- Shuts the gap between a robot's trunk and its turning head.
- Heights are from the neck drive's output face, on the neck's axis.
- It is fixed to the neck deck, whose top is at −1 mm and which has M3 threads 34 mm to the left and right of the axis.
- A 40 mm stem turns ±35° through it. The stem's 54 mm flange begins at 66 mm.
- The head's lower edge is at 43 mm at the sides, with 53 mm inside half width there, and at 55 mm at the back. In front the chin reaches down to 4 mm; its rear edge runs straight across, 48 mm ahead of the axis at a height of 7 mm. All this turns with the stem.
- The trunk's covers end at −8 mm, and dip in front to −64 mm in an arc 95 mm wide.
- The head and its stem are off when the collar is fitted; tools come from above.
- 400 a year.

The collar stands still while the head turns round it, so it has to overlap both neighbours without touching the moving one.

It is a hood of PC-ABS, moulded with 2 mm walls. Its top is at 56 mm, 10 mm under the stem's flange. That is 13 mm above the head's side edge but only 1 mm above its back edge: no gap shows from level or above, but from low behind one sees over the roof to the stem. To shut the gap there too, the head's back edge must come down from 55 to about 45 mm. It then overlaps the collar by 11 mm, which hides the stem from views up to 30° from below, and still stands over 10 mm behind the collar at full turn. The hole in the roof is about 43 mm wide, which leaves 1.5 mm round the stem. Below, the edge runs from −15 mm at the back to −65 mm in front, behind the trunk's dipping neckline.

Of the head's edges, the chin's rear one passes closest. It clears the collar by 2.7 mm straight ahead, and by about 1.6 mm with the head turned 35°. This sets the collar's front at that height, which is 25 in the third of `COLLAR_ROWS`: 27 would leave under 1 mm straight ahead and only about 0.3 mm at full turn; two mouldings vary by more than that, so they could rub. The second row's front is 40.5 to suit. With 41 the curve would swell by about 0.4 mm lower down, toward the chest cover, which leaves it only 0.5 mm. The head's lower back edge is asked of the head's designer and isn't made yet; the model doesn't show the head.

Two 10 mm bosses reach down to the deck. Each is a well open at the top, with a 3 mm floor for the M3 head, so a long key reaches it from above. The walls are drafted for the mould.

CAD program (CadQuery, mm):

```python
"""Neck collar. X points forward, Y left and Z up; the neck drive's output face is at z = 296, and the neck's axis at x = -18."""

import math
import cadquery as cq

OFFSET = {"neck": cq.Vector(-18, 0, 296), "shoulder pitch": cq.Vector(-27, 129, 215)}
DRAFT = 1
CLEARANCE = {3: 3.4}
STEM = 40
COVER = 3
TORSO_SEAM = OFFSET["shoulder pitch"].x
COLLAR_WALL, COLLAR_SCREW = 2, 34
TORSO_CORNER = 1.6  # radius in the inside corners of the trunk's covers and of the collar
# The third row's front clears the chin's rear edge as the head turns
COLLAR_ROWS = [(228, -79, 60, -57, 57, 3.1, 2.5), (268, -77.5, 40.5, -55.5, 55.5, 2.6, 2.45), (310, -73.5, 25, -50, 50, 2.05, 2.3), (352, -66, 18, -43, 43, 1.9, 2)]
X, Z = cq.Vector(1, 0, 0), cq.Vector(0, 0, 1)
TAPER = math.tan(math.radians(DRAFT))
FLANK_LEAN = 2 * TAPER


def cone(start, length, diameter):
    """An upright post that widens from its start by the draft."""
    return cq.Solid.makeCone(diameter / 2, diameter / 2 + length * TAPER, length, start, Z)


def smooth(fine, *ways):
    """A spline through 13 evenly spaced points of a fine polyline; it starts and ends along the ways."""
    run = [0]
    for a, b in zip(fine, fine[1:]):
        run.append(run[-1] + (b - a).Length)
    points = [fine[0]]
    for k in range(1, 12):
        s = run[-1] * k / 12
        i = max(j for j, r in enumerate(run) if r <= s)
        points.append(fine[i] + (fine[i + 1] - fine[i]) * ((s - run[i]) / (run[i + 1] - run[i])))
    points.append(fine[-1])
    return cq.Edge.makeSpline(points, tangents=[way * (run[-1] / 12) for way in ways], parameters=list(range(13)), scale=False)


def half_superellipse(first, second):
    """From (1, 0) over (0, 1) to (-1, 0), with a fullness for each quarter."""
    turns = [(k * math.pi / 200, 2 / (first if k < 100 else second)) for k in range(201)]
    return [(math.copysign(abs(math.cos(t)) ** power, math.cos(t)), round(math.sin(t), 12) ** power) for t, power in turns]


def cover_line(seam, way, z, x0, x1, _, half, front, back):
    """The points of a section before (1) or behind (-1) the seam, from which its flanks fall away with draft."""
    depth, full = (x1 - seam, front) if way > 0 else (seam - x0, back)
    return [cq.Vector(seam + way * depth * v, u * (half - depth * v * FLANK_LEAN), z) for u, v in half_superellipse(full, full)]


def cover_section(seam, way, *row):
    fine = cover_line(seam, way, *row)
    curve = smooth(fine, cq.Vector(way, -FLANK_LEAN, 0), cq.Vector(-way, -FLANK_LEAN, 0))
    return cq.Wire.assembleEdges([curve, cq.Edge.makeLine(fine[-1], fine[0])])


def even(rows, count):
    """Rows at even steps, on curves that pass through the given ones and never overshoot them."""
    spans = [math.hypot(b[0] - a[0], max(abs(v - u) for u, v in zip(a[1:5], b[1:5]))) for a, b in zip(rows, rows[1:])]
    rates = [[(v - u) / h for u, v in zip(a, b)] for a, b, h in zip(rows, rows[1:], spans)]
    slopes = [rates[0], *([2 * p * q / (p + q) if p * q > 0 else 0 for p, q in zip(a, b)] for a, b in zip(rates, rates[1:])), rates[-1]]
    for i in range(count):
        s, k = i * sum(spans) / (count - 1), 0
        while k < len(spans) - 1 and s > spans[k]:
            s, k = s - spans[k], k + 1
        t, h = s / spans[k], spans[k]
        yield [(1 + 2 * t) * (1 - t) ** 2 * a + t * (1 - t) ** 2 * h * p + t * t * (3 - 2 * t) * b + t * t * (t - 1) * h * q
               for a, b, p, q in zip(rows[k], rows[k + 1], slopes[k], slopes[k + 1])]


def sculpted(rows, section, wall=0, bottom=0, top=0, count=4):
    """A smooth body through the rows, or the room inside its wall; bottom and top move the ends inward."""
    inner = []
    for k, row in enumerate(rows):
        a, b = rows[max(k - 1, 0)], rows[min(k + 1, len(rows) - 1)]
        slopes = [(b[i] - a[i]) / (b[0] - a[0]) * (-1) ** i for i in range(1, 5)]
        lean = sum(slopes) / 4
        rise = bottom if k == 0 else -top if k == len(rows) - 1 else wall * lean / math.hypot(1, lean)
        inner.append((row[0] + rise, *(row[i] - (-1) ** i * (wall * math.hypot(1, s) - rise * s) for i, s in enumerate(slopes, 1)), row[5], row[-1]))
    return cq.Workplane(obj=cq.Solid.makeLoft([section(*row) for row in even(inner, count)]))


def collar_half(way):
    return sculpted(COLLAR_ROWS, lambda *row: cover_section(TORSO_SEAM, way, *row))


def collar_section(*row):
    return cq.Wire.assembleEdges([smooth(cover_line(TORSO_SEAM, way, *row), X * way, X * -way) for way in (1, -1)])


def neck_collar():
    """A cup whose two deep bosses stand on the neck deck."""
    feet = [OFFSET["neck"] + cq.Vector(0, way * COLLAR_SCREW, -1) for way in (1, -1)]

    body = collar_half(1).union(collar_half(-1)).cut(cone(OFFSET["neck"], 70, STEM + 1))
    for foot in feet:
        body = body.cut(cone(foot + Z * COVER, 70 - COVER, 6.5))
        body = body.cut(cq.Workplane("XY", origin=foot - Z).circle(CLEARANCE[3] / 2).extrude(6))

    room = sculpted(COLLAR_ROWS, collar_section, COLLAR_WALL, bottom=-COLLAR_WALL, top=COLLAR_WALL)
    room = room.faces(">Z").edges().fillet(TORSO_CORNER)
    for foot in feet:
        room = room.cut(cone(foot, 70, 10))

    below = (
        cq.Workplane("XZ")
        .polyline([(-85, 282), (-40, 278), (0, 266), (30, 244), (42, 231), (66, 231), (66, 220), (-85, 220)])
        .close()
        .extrude(62, both=True)
    )
    return body.cut(room).cut(below)


result = neck_collar()
```
